- Closes the top of a pipette's handle and guides the plunger rod. Datum: the rod's axis, where the handle's rim crosses it.
- Rim: an arc of radius 24 peaks 8.0 mm up, 22 mm in front; it runs into a dip of radius 42, lowest 13 mm behind. Handle 26.4 mm wide, reaching 42.2 mm forward and about 16.7 mm back.
- Rod: 3.5 mm, sliding and turning, put in from below. A 45 N thumb on the edge of its 25 mm button, with the next guide 63 mm down, pushes sideways with 9 N.
- Two 2.2 mm screws enter from the sides, 12 mm behind and 6.3 mm below datum; their points end 5.6 mm from the middle plane.
- A 2.4 mm hole in the handle, 31.5 mm in front, 1.9 mm deep.
- A counter sleeve, wall radius 3.7 to 4.8 mm, top 31.8 mm below datum, may rise 0.5 mm at most.
- A swivelling hub, radius 4.85 mm, turns 20.5 mm behind.
- Steam at 121 °C, ethanol. 20,000 a year.

One moulding can close the handle, guide the rod and hold the sleeve down, so I mould it in PVDF, which bears steam and ethanol. The plate is 2.5 mm thick and its underside follows the rim's two arcs.

The rod's guide is a boss reaching 4 mm down. Its bore is drafted, at least 0.2 mm wider than the rod, with a 0.5 mm chamfer at the foot to catch the rod as the cap comes down over it.

Two lugs hang inside the handle with 1.76 mm pilot holes, in which the side screws cut their own thread; a 1.2 mm wall ties the lugs together. At the front a short peg with six crush ribs fills the 2.4 mm hole, so that end needs no screw.

A slim finger, 2 mm across at its end, hangs 31.3 mm below datum, 4 mm from the axis. It leaves the counter sleeve its 0.5 mm. A 5.2 mm radius cut at the back clears the hub by 0.35 mm.

The model, in FreeCAD:

```python
"""Top cap."""

import FreeCAD as App
import Part
from FreeCAD import Vector
from math import cos, pi, radians, sin, sqrt, tan

DRAFT = 0.6
PRESS = 0.06  # on the diameter
WIDEST_X, RIM_Z = 2, 97.3
OUTSIDE = [(0, 12.1, 11.2, 22, 0), (12, 12.6, 11.8, 23.1, 0), (38, 13.3, 12.5, 25.3, 0), (50, 13.4, 13.2, 25.9, 0),
           (60, 13.4, 14.1, 26.2, 0), (67, 13.4, 14.3, 26.3, 0), (76, 13.3, 13.7, 26.4, 0), (83, 13.2, 13.1, 26.4, 0),
           (87.5, 13.2, 13.9, 26.4, 0), (91, 13.2, 17, 26.4, 0), (93.3, 13.2, 24, 26.4, 0.1), (94.8, 13.2, 32, 26.4, 1),
           (96, 13.2, 39, 26.4, 2.6), (97, 13.2, 41.3, 26.4, 1.6), (99.5, 13.2, 42.2, 26.4, 0), (125, 13.2, 42.2, 26.4, 0)]
INSIDE = [(-3, 10.65, 9.8, 20.4), (12, 10.85, 10.2, 21.6), (38, 11.15, 10.8, 23.9), (52, 11.3, 11, 24.7), (65, 11.45, 11.2, 24.95),
          (82, 11.65, 11.45, 25.2), (88, 11.7, 12, 25.25), (92.5, 11.75, 15.2, 25.3), (94.8, 11.8, 22, 25.35), (96, 11.83, 27, 25.4),
          (99, 11.87, 28.2, 25.45), (125, 12.15, 28.6, 25.8)]
HOOK_X, HOOK_R, DIP_R, HOOK_BLEND = -22, 24, 42, 32
SIDE_X = 12
SIDE_Z = 91
SIDE_D = 2.2
CAP_T, CAP_FRONT, CAP_BACK = 2.5, 41.6, 16.6
PEG_X, PEG_D, PEG_Z, PEG_CRUSH = -31.5, 2.4, 101.6, 0.15
LUG_W, LUG_Y, GUIDE_H, GUIDE_LEAD = 5.2, 5.6, 4, 0.5
FRAME_Z = 37.5
PLATE_T = 2.3
RING_GAP = 0.1
RING_Z = FRAME_Z + PLATE_T + RING_GAP
QUILL_H = 25.6
ROD_D = 3.5
SWIVEL_X = 20.5
DIP_X = HOOK_X + (HOOK_R + DIP_R) * sin(radians(HOOK_BLEND))
BLEND_X = HOOK_X + HOOK_R * sin(radians(HOOK_BLEND))


def crest(x):
    """Height of the handle's top edge over its height on the axis: a dip, then the arch of the hook."""
    dip = sqrt(DIP_R**2 - DIP_X**2)
    if x > BLEND_X:
        return dip - sqrt(DIP_R**2 - (x - DIP_X) ** 2)
    return dip - (HOOK_R + DIP_R) * cos(radians(HOOK_BLEND)) + sqrt(HOOK_R**2 - (x - HOOK_X) ** 2)


def above_crest(z):
    """All that lies over the top edge, if that crosses the axis at z."""
    a, b, c, d, e = [Vector(x, -50, z + crest(x)) for x in (HOOK_X - HOOK_R + 1, HOOK_X, BLEND_X, DIP_X, 35)]
    border = Part.makePolygon([e, Vector(70, -50, e.z), Vector(70, -50, z + 60), Vector(-70, -50, z + 60), Vector(-70, -50, a.z), a])
    outline = Part.Wire([Part.Arc(a, b, c).toShape(), Part.Arc(c, d, e).toShape()] + border.Edges)
    return Part.Face(outline).extrude(Vector(0, 100, 0))


def oval(z, half, front, back):
    """A section of the handle: two half ellipses."""
    center = Vector(WIDEST_X, 0, z)
    halves = []
    for way, reach in ((-1, front + WIDEST_X), (1, back - WIDEST_X)):
        ellipse = Part.Ellipse(center + Vector(way * reach, 0, 0), center + Vector(0, way * half, 0), center)
        halves.append(Part.ArcOfEllipse(ellipse, -pi / 2, pi / 2).toShape())
    return Part.Wire(halves)


def filling(origin, *levels):
    """A slab that fills the handle: each level is a height and the play there."""
    sections = []
    for z, play in levels:
        a, b = next((a, b) for a, b in zip(INSIDE, INSIDE[1:]) if z <= b[0])
        sections.append(oval(z - origin, *(p + (q - p) * (z - a[0]) / (b[0] - a[0]) - play for p, q in zip(a[1:], b[1:]))))
    return Part.makeLoft(sections, True, True)


def lug_outline(z, grow):
    """Both lugs and their wall at z, grown by the draft."""
    wall, notch, end = SIDE_X - LUG_W / 2 - 0.6 - grow, SIDE_X - 2 + grow, SIDE_X + LUG_W / 2 + grow
    inner, outer = LUG_Y - grow, 15 + grow
    points = [(wall, -outer), (end, -outer), (end, -inner), (notch, -inner),
              (notch, inner), (end, inner), (end, outer), (wall, outer), (wall, -outer)]
    return Part.makePolygon([Vector(x, y, z) for x, y in points])


half, _, back = OUTSIDE[-1][1:4]
lug_z, finger_z = SIDE_Z - LUG_W / 2 - RIM_Z, RING_Z + QUILL_H + 0.5 - RIM_Z

# the side screws' lugs and the wall between them
lug_h = -lug_z - 0.5
lugs = Part.makeLoft([lug_outline(lug_z, 0), lug_outline(lug_z + lug_h, lug_h * tan(radians(DRAFT)))], True, True)
lugs = lugs.common(filling(RIM_Z, (SIDE_Z - 4, 0.05), (RIM_Z, 0.05)))

part = Part.Face(oval(-15, half, CAP_FRONT, back)).extrude(Vector(0, 0, 30))
part = part.cut(Part.makeBox(20, 40, 40, Vector(CAP_BACK, -20, -20)))
part = part.cut(above_crest(CAP_T))
# the rim of the top, and the top and upright edges of the back
rim = [e for e in part.Edges
       if (e.BoundBox.ZMin > -5 and e.BoundBox.XLength > 1)
       or (e.BoundBox.XMin > CAP_BACK - 0.1 and e.CenterOfMass.z > -10)]
part = part.makeFillet(1.4, rim)
part = part.common(above_crest(0))

# guide for the plunger rod
guide = Part.makeCone(3.1, 3.2, GUIDE_H + crest(-3.2), Vector(0, 0, -GUIDE_H))
# a finger keeps the counter sleeve down
finger = Part.makeCone(1, 1.35, crest(-4) + 1 - finger_z, Vector(-4, 0, finger_z))

# the peg's six ribs crush in the handle's hole
peg_base = Vector(PEG_X, 0, PEG_Z - RIM_Z)
peg_h = RIM_Z + crest(PEG_X) + 1 - PEG_Z
rib_r = PEG_D / 2 + PEG_CRUSH
corners = [peg_base + Vector(rib_r * cos(k * pi / 3), rib_r * sin(k * pi / 3), 0) for k in range(6)]
ribs = Part.Face(Part.makePolygon(corners + corners[:1])).extrude(Vector(0, 0, peg_h))
peg = Part.makeCylinder((PEG_D + PRESS) / 2, peg_h, peg_base).fuse(ribs).removeSplitter()

for piece in (lugs, guide, finger, peg):
    part = part.fuse(piece).removeSplitter()

part = part.cut(Part.makeCone(ROD_D / 2 + 0.1, ROD_D / 2 + 0.2, 9, Vector(0, 0, -4.5)))
# leads the rod into its guide
lead = [e for e in part.Edges
        if isinstance(e.Curve, Part.Circle) and e.Curve.Radius < ROD_D / 2 + 0.2
        and e.Curve.Center.distanceToPoint(Vector(0, 0, -GUIDE_H)) < 0.01]
part = part.makeChamfer(GUIDE_LEAD, lead)

# clears the ejector button
part = part.cut(Part.makeCylinder(5.2, 10, Vector(SWIVEL_X, 0, -5)))
part = part.cut(Part.makeCylinder(0.4 * SIDE_D, 30, Vector(SIDE_X, -15, SIDE_Z - RIM_Z), Vector(0, 1, 0)))

result = part
Part.show(result)
```
